Behind the mirror glass of a cabinet door goes a protective sheet. It must guard the silvering from knocks and damp, and hold the pieces if the glass breaks.

- Glass: 206 x 208 x 2 mm, with square corners; its whole back is to be covered.
- Bond: 0.5 mm double-sided foam tape over the full area, which can shear by about 0.3 mm.
- Frame: leaves 0.5 mm round the glass. Eight polystyrene tabs, 16 mm wide, two to an edge and 40 mm either side of its middle, are folded hot 2.5 mm over the sheet.
- Temperature: 5 to 40 °C, in steam; assembled at about 20 °C.
- Quantity: 100,000 a year.

I choose ABS sheet, 1 mm thick. It is tough, takes no harm from steam as fibreboard would, and softens a little above the polystyrene tabs that are pressed hot onto it.

The outline is the glass's own, 206 x 208 mm, so the back is covered to every edge and all eight tabs land on the sheet. Corners are rounded to 1 mm, which bares only the tips of the glass's corners. ABS grows more than glass: over 20 °C a corner, 146 mm from the middle, moves 146 x 80e-6 x 20 = 0.23 mm, which the foam can follow.

A flat sheet with no holes needs no mould. It is cut on a steel-rule die.

CAD program (CadQuery, mm):

```python
"""Backing. Sheet taped over the mirror's back: it guards the silvering and holds the pieces of a broken pane"""

import cadquery as cq

EDGE_R = 1
WINDOW_W = 200
WINDOW_H = 202
GLASS_LAP = 3
BACKING_T = 1
GLASS_W, GLASS_H = WINDOW_W + 2 * GLASS_LAP, WINDOW_H + 2 * GLASS_LAP
t = BACKING_T

sheet = (
    cq.Workplane("XY")
    .rect(GLASS_W, GLASS_H)
    .extrude(t)
    .edges("|Z")
    .fillet(EDGE_R)
)

result = sheet
```
